This is the upper deck of a large quadcopter's body, and the battery pack is strapped onto it. Positions are in mm from the frame's centre, x forward.

- It rests on six 5 mm columns, tapped M3, at x 36.5, -39 and -106, y ±15.5.
- At the nose it rests on two cheeks, tapped M3 at x 66.5 and 82, y ±13.7.
- A camera mount on top shares the four cheek screws. It has a fifth M3 screw at (59, 0), with nothing below to screw into.
- Pack and load weigh 3.5 kg and press down with up to 135 N in hard climbs, spread over about 129 mm of length.
- The pack's lead must pass down on the centreline, just behind x -106.5.
- Low weight matters. We need 300 a year.

The longest gap between columns is 75.5 mm, and that span sets the thickness. I rout the deck from 2 mm quasi-isotropic carbon, 207 mm long and 42 mm wide. Four windows, each 15 mm wide, save weight and leave 27 mm of plate beside them.

The load is 135/129 = 1.05 N/mm. Taking the span as a simple beam with I = 27 × 2³/12 = 18 mm⁴ and 45 GPa, the sag is 5 × 1.05 × 75.5⁴/(384 × 45,000 × 18) = 0.55 mm. A pack on a rubber pad tolerates that.

The ten column and cheek holes are 3.2 mm with 0.3 mm lead-ins on top. The fifth mount screw has no thread below it, so its hole is 4.2 mm, for an M3 press nut fitted from underneath. A 15.4 mm wide notch in the tail passes the pack's lead.

The model, in build123d:

```python
"""Top plate."""

from build123d import *

TOP_T = 2
M3_HOLE = 3.2
LEAD_IN = 0.3  # at the mouths of the frame's screw holes
NUT_HOLE = {3: 4.2, 4: 6.4}  # for press nuts, by thread; no lead-in, so that the teeth can cut. This plate has only the M3
COLUMN_Y = 15.5
COLUMN_X = (36.5, -39, -106)
WINDOW_R = 2.5
TOP_HALF = 21
TOP_TAIL = [(-106.5, 7.7, 2.5), (-121, 7.7, 3), (-121, 13.5, 2.5), (-106.5, TOP_HALF, 6)]
TOP_NOSE = [(86, 17, 3.5), (86, 10, 2.5), (79.5, 7, 3)]
TOP_SHOULDER = (46, TOP_HALF, 60)
TOP_WINDOWS = [(17, 15.5, 15), (-14, 22, 15), (-54.5, 15.5, 15), (-81.5, 15.5, 15)]
CAMERA_W = 20  # clear width for the camera, between the rims on the cheeks' inner faces
INSERT_RIM_T = 1.2
CHEEK_T = 5
CHEEK_Y = CAMERA_W / 2 + INSERT_RIM_T + CHEEK_T / 2
CHEEK_TOP_X = (66.5, 82)
MOUNT_SCREW_X = 59


def both_sides(half):
    """The corners of a left half, followed by their mirror images."""
    return half + [(x, -y, radius) for x, y, radius in reversed(half) if y]


def pairs(places):
    return [(x, side * y) for x, y in places for side in (1, -1)]


def upright(places, z):
    return [Location((x, y, z)) for x, y in places]


def outline(corners, plane=Plane.XY):
    """A sketch through corners (x, y) or (x, y, radius)."""
    points = [corner[:2] for corner in corners]
    if sum(a[0] * b[1] - b[0] * a[1] for a, b in zip(points, points[1:] + points[:1])) < 0:
        points.reverse()
    with BuildSketch() as shape:
        Polygon(*points, align=None)
        for x, y, *radius in corners:
            if any(radius):
                fillet(shape.vertices().sort_by_distance((x, y))[0], *radius)
    return plane * shape.sketch


COLUMNS = pairs([(x, COLUMN_Y) for x in COLUMN_X])
CHEEK_TOP_SCREWS = pairs([(x, CHEEK_Y) for x in CHEEK_TOP_X])


def windows(rows):
    with BuildSketch() as shape:
        for x, length, width in rows:
            with Locations((x, 0)):
                RectangleRounded(length, width, WINDOW_R)
    return shape.sketch


with BuildPart() as part:
    extrude(outline(both_sides([*TOP_TAIL, TOP_SHOULDER, *TOP_NOSE])), TOP_T)
    extrude(windows(TOP_WINDOWS), TOP_T, mode=Mode.SUBTRACT)
    with Locations(*upright(COLUMNS + CHEEK_TOP_SCREWS, TOP_T)):
        CounterSinkHole(M3_HOLE / 2, M3_HOLE / 2 + LEAD_IN, counter_sink_angle=90)
    with Locations((MOUNT_SCREW_X, 0)):
        Hole(NUT_HOLE[3] / 2)

result = part.part
```
